- Packing under the foot of a truck's lift mast, to set it plumb sideways. Either end of the foot may need 0 to 2 mm.
- Datum: x from the mast's middle, y along the truck.
- The foot's right half ends at x = 187 and reaches to y = 70.6. Its other edge runs at y = 5 out to x = 90, slants to x = 135, y = -30, and goes on at y = -30. The left half mirrors it.
- Two M12 screws hold each half, at x = 45 and 100, y = 42.
- The uprights stand on the foot at x = ±182.
- The mast hangs from a crane while the packing is changed, with the screws out.
- The fixed part of the mast weighs about 85 kg.
- Four pieces per truck, 160 a year. Indoors, never painted.

Plumb is set in steps, so the sheet's thickness is the main choice. One 0.5 mm shim under one end leans the mast by 0.5 / 364, or 1.4 mm a metre. Up to four of them make the 2 mm asked for.

Each shim covers one end of the foot, from x = 20 outward, so the two ends are packed separately. It follows the foot's edge all the way, including the slant, so the upright at x = 182 stands on packing and not on an overhang. Turned over, the same piece fits the other end.

The screws are out while the mast hangs, so plain 13.5 mm holes will do, and the shim can't slip out later. Laser-cut galvanised sheet needs no paint, which would add thickness of its own.

CAD program (OpenSCAD, mm):

```openscad
// Foot shim. It lies under one end of the foot, on two of its screws.

$fn = 96;

ROLLER_D = 70;
TRACK_PLAY = 0.6;
FLANGE_T = 15;
WEB_T = 10;
TRACK = ROLLER_D + TRACK_PLAY;
HALF_DEPTH = TRACK / 2 + FLANGE_T;
NEST = 50;  // each stage stands this much further out,
STAGGER = 30;  // and this much further toward the forks
MIDDLE_X = 232;
MIDDLE_Y = HALF_DEPTH;
FIXED_X = MIDDLE_X - NEST;
FIXED_Y = MIDDLE_Y - STAGGER;
FIXED_BACK = FIXED_Y - HALF_DEPTH;
FOOT_SCREWS = [for (x = [-100, -45, 45, 100]) [x, 42]];
FOOT_SHIM_T = 0.5;
CROSS_Y = 5;
CLEAR_12 = 13.5;  // ISO 273 clearance hole for M12

FOOT_END = [
    [90, CROSS_Y],
    [135, FIXED_BACK],
    [FIXED_X + WEB_T / 2, FIXED_BACK],
    [FIXED_X + WEB_T / 2, FIXED_Y + HALF_DEPTH]
];

module holes(diameter, centres) {
    for (c = centres)
        translate(c) circle(d = diameter);
}

module shim() {
    linear_extrude(FOOT_SHIM_T, center = true)
        difference() {
            polygon(concat([[20, CROSS_Y]], FOOT_END, [[20, FIXED_Y + HALF_DEPTH]]));
            holes(CLEAR_12, [FOOT_SCREWS[2], FOOT_SCREWS[3]]);
        }
}

shim();
```
